- Seals the joint between a gear case's ring and its cover: oil inside, muddy water at up to 0.07 MPa outside.
- Both faces are ground flat. They meet on a ring 800 mm outside and 690 mm inside.
- Datum: the ring's centre. 24 bolts M20 stand on a 746 mm circle, every 15° from 7.5°. Two 16 mm dowels stand on the same circle at 90° and 270°.
- The bolts also carry the drive's torque across the joint, so they must keep their tension.
- The closed joint may part the faces by 0.5 mm at most, since gears and bearings are placed from both.
- 8 a year, plus spares.

Rubber would seal these faces, but it creeps, and the bolts would lose the tension that carries the torque. I take fibre jointing 0.5 mm thick, which closes to about 0.44 mm and stays there. It is cut flat from sheet.

The ring covers the whole face, 690 to 800 mm. Holes are 22 mm for the bolts and 17.5 mm for the dowels, so that nothing tears as the heavy cover comes on. Inside the bolt holes 17 mm of land keeps the oil in and the water out. Outside them 16 mm holds off the mud, but water can still come in under the bolt heads and down the dowel holes, which run right through the cover. So the inner land must seal alone, and it runs unbroken all round. A bolt hole is therefore never the only thing between the two.

The model, in CadQuery:

```python
"""Case gasket."""

import math
import cadquery as cq


def polar(r, angle, centre=(0, 0)):
    return (centre[0] + r * math.cos(math.radians(angle)), centre[1] + r * math.sin(math.radians(angle)))


def circle_of(count, r, first=0, centre=(0, 0)):
    return [polar(r, first + 360 * k / count, centre) for k in range(count)]


CLEAR = {10: 11, 12: 13.5, 16: 17.5, 20: 22, 24: 25}
JOINTING = 0.5
CASE_D = 800
CASE_BORE = 690
CASE_BOLTS = circle_of(24, 373, 7.5)
CASE_DOWELS = circle_of(2, 373, 90)

result = (
    cq.Workplane("XY")
    .circle(CASE_D / 2)
    .circle(CASE_BORE / 2)
    .pushPoints(CASE_BOLTS)
    .circle(CLEAR[20] / 2)
    .pushPoints(CASE_DOWELS)
    .circle(CLEAR[16] / 2)
    .extrude(JOINTING)
)
```
